A robot's cable bundle, about 20 mm thick, rises through a steel shaft that stands still, and is twisted by up to 170° each way as the machine above turns. This part keeps the bundle off the steel. The shaft's bore is 40 mm H9 (40.000 to 40.062 mm) and opens upward to 52 mm at a ledge. Measured down from that ledge, the 40 mm bore ends at 52 mm; a thin plate with a 42 mm opening follows, then a ring with a 40 mm bore that ends at 59.5 mm. All have edges that could cut a cable. Plugs need a free way of at least 30 mm. The part must stay put without screws, in a dry place at 5 to 45 °C. Yearly need: 1,000.

The cables rub here for years, so I want a slippery plastic that turns cleanly: acetal bar. At 1,000 a year a lathe does it without a mould.

A 50 mm rim, 3 mm thick, rests on the ledge and stops the liner from sliding down. Only the top 15 mm under the rim grips, turned to 40.35 ± 0.05 mm for the 40 mm bore. A seat of 40.08 mm would be too little: from 20 down to 5 °C acetal shrinks about 0.06 mm more than steel on this diameter, and the bore may be 0.062 mm over size, so the liner could end up with 0.04 mm of play and the twisting bundle could lift it. New, the 40.35 mm seat grips by at least 0.24 mm at 20 °C and 0.18 mm at 5 °C, which leaves a reserve for the plastic's relaxing; the liner's bore closes there by 0.4 mm at most, far from the 30 mm that the plugs need. The rest is turned down to 38.4 mm, so it drops through the shaft without force, plate and ring pass over it later, and the press stroke is short.

It reaches 70 mm below the ledge, about 10 mm past the last steel edge. The bore is 34 mm, which leaves a wall of 2.2 mm at the thin end and 7 mm of room all round a centred bundle. Both mouths are chamfered.

The model, in build123d:

```python
"""Cable liner. z points up, and the shaft's ledge, from which the brief measures, is at z = 180."""

from collections import namedtuple
from math import acos, cos, degrees, pi, radians, sin, tan
from build123d import *

Round = namedtuple("Round", "start outside inside coned", defaults=[(), ()])  # steps of (diameter, level where it ends), and the outside ones that start with a cone (-1: the last ends in one)
SIDES = (-1, 1)


def polar(radius, angle, centre=(0, 0)):
    return centre[0] + radius * cos(radians(angle)), centre[1] + radius * sin(radians(angle))


def tip(gear):
    return gear.module * (gear.teeth + 2 + 2 * gear.shift)


PITCH = {3: 0.5, 4: 0.7, 5: 0.8, 6: 1, 8: 1.25, 10: 1.5, 12: 1.75, 16: 1.5, 20: 1, 30: 1}  # fine from M16
CHAMFER = 0.5
PRESS = 0.03
SLIP = 0.04
DRILL_POINT = 140
SEAL_CONE = (2, 4)  # depth and length of the lead-in for a 70 mm lip seal, ISO 6194-1
BACKLASH = {0.8: 0.025, 1: 0.035, 1.5: 0.035}
CABLE_BORE = 40
CABLE_LINER = Round(110, [(CABLE_BORE - 1.6, 165), (CABLE_BORE + 0.35, 180), (50, 183)], [(34, 183)])  # the seat within 0.05 each way, so that it still grips in the cold


def revolved(points):
    """A closed (radius, level) section turned about z."""
    with BuildPart() as part:
        with BuildSketch(Plane.XZ):
            Polygon(*points, align=None)
        revolve(axis=Axis.Z)
    return part.part


def contour(start, steps, sense, sharp=(), mouth=CHAMFER, coned=()):
    """(radius, level) along the outside (sense 1) or the bore (-1) of a turned piece, with a lead-in at each free corner."""
    points = []
    for k, (d, end) in enumerate(steps):
        leads = [mouth if not 0 <= n < len(steps) else min(CHAMFER, sense * (d - steps[n][0]) / 2 - 0.5) for n in (k - 1, k + 1)]
        first, last = (c if c >= 0.25 and d and d not in sharp else 0 for c in leads)
        first, along = SEAL_CONE if k in coned else (first, first)
        last, back = SEAL_CONE if k - len(steps) in coned else (last, last)
        points += [(d / 2 - sense * first, start)] * bool(first) + [(d / 2, start + along), (d / 2, end - back)] + [(d / 2 - sense * last, end)] * bool(last)
        start = end
    return points


def turned(shape, sharp=(), mouth=CHAMFER):
    bore = shape.inside or [(0, shape.outside[-1][1])]
    return revolved(contour(shape.start, shape.outside, 1, sharp, coned=shape.coned) + contour(shape.start, bore, -1, (), mouth)[::-1])


def pilot(how, size, depth):
    """Diameter and depth of the drill that goes first."""
    return {"tap": (round(size - PITCH.get(size, 0) + 0.01, 1), depth + 2.5 * PITCH.get(size, 0)), "ream": (round(size - 0.2, 1), depth + 1)}.get(how, (size, depth))


def seat(point, way):
    return Plane(point, z_dir=way).location


def cutters(table):
    """What a table of holes takes away."""
    solids = []
    for holes in table:
        with BuildPart() as tool:
            for how, size, depth in holes.steps:
                if how == "sink":
                    add(revolved([(0, 0), (size / 2, 0), (0, -depth)]))
                    continue
                Cylinder(size / 2, depth, align=(Align.CENTER, Align.CENTER, Align.MAX))
                if how in ("drill", "tap", "ream"):
                    d, deep = pilot(how, size, depth)
                    add(revolved([(0, 0), (d / 2, 0), (d / 2, -deep), (0, -deep - d / 2 / tan(radians(DRILL_POINT / 2)))]))
        solids += [seat(p, holes.way) * tool.part for p in holes.at]
    return solids


def flat_cutters(*flats):
    return [Rot(0, 0, turn) * Solid.make_box(20, 60, f.end - f.start, Plane((f.height, -30, f.start))) for f in flats for turn in (0, 180)[:1 + f.both]]


def half_tooth(module, teeth, shift, radius, backlash):
    """Half the angle, in degrees, that a 20 degree involute tooth spans at this radius."""
    pressure, pitch_radius = radians(20), module * teeth / 2
    here = acos(min(1, pitch_radius * cos(pressure) / radius))
    thick = module * (pi / 2 + 2 * shift * tan(pressure)) - backlash
    return degrees(thick / 2 / pitch_radius + tan(pressure) - pressure - tan(here) + here)


def toothed(gear):
    """The ring that hobbing takes away; a tooth stands on +x."""
    top = tip(gear) / 2
    root, base = top - 2.25 * gear.module, gear.module * gear.teeth / 2 * cos(radians(20))
    low = base if base > root + 0.1 else root
    flank = [(r, half_tooth(*gear[:3], r, BACKLASH[gear.module])) for r in (low, (low + top) / 2, top + 0.05)]
    edges = []
    for k in range(gear.teeth):
        turn, step = 360 * k / gear.teeth, 360 / gear.teeth
        rise, fall = ([polar(r, turn + s * a) for r, a in flank] for s in SIDES)
        feet = [polar(root, turn + a) for a in (-flank[0][1], flank[0][1], step - flank[0][1])]
        edges += [Edge.make_three_point_arc(*rise), Edge.make_line(rise[-1], fall[-1]), Edge.make_three_point_arc(*fall[::-1])]
        if low > root:
            edges = edges[:-3] + [Edge.make_line(feet[0], rise[0])] + edges[-3:] + [Edge.make_line(fall[0], feet[1])]
        edges.append(Edge.make_line(feet[1], feet[2]))
    return Solid.extrude(Pos(0, 0, gear.start) * Face(Wire.make_circle(top + 2), [Wire(edges)]), (0, 0, gear.end - gear.start))


def d_bore(bore, height, start, end):
    """A round bore with one flat."""
    with BuildPart() as part:
        with BuildSketch(Plane.XY.offset(start)):
            Circle(bore / 2)
            split(bisect_by=Plane.YZ.offset(height), keep=Keep.BOTTOM)
        extrude(amount=end - start)
    return part.part


def before_broaching(shape, flat):
    """The blank with the pilot hole of its D-shaped bore, and the chamfer that leads into the whole D."""
    if not flat:
        return shape, CHAMFER
    (bore, end), = shape.inside
    return shape._replace(inside=[(round(2 * flat - 0.1, 1), end)]), bore / 2 - flat + 0.35


shape = CABLE_LINER
holes = ()
flats = ()
gear = None
flat_in_bore = 0

with BuildPart() as part:
    blank, mouth = before_broaching(shape, flat_in_bore)
    add(turned(blank, [max(d for d, _ in shape.outside)] if gear else (), mouth))
    if holes or flats:
        add(cutters(holes) + flat_cutters(*flats), mode=Mode.SUBTRACT)
    if flat_in_bore:
        add(d_bore(shape.inside[0][0] - PRESS, flat_in_bore + SLIP / 2, shape.start, shape.inside[0][1]), mode=Mode.SUBTRACT)
    if gear:
        add(toothed(gear), mode=Mode.SUBTRACT)

result = part.part
```
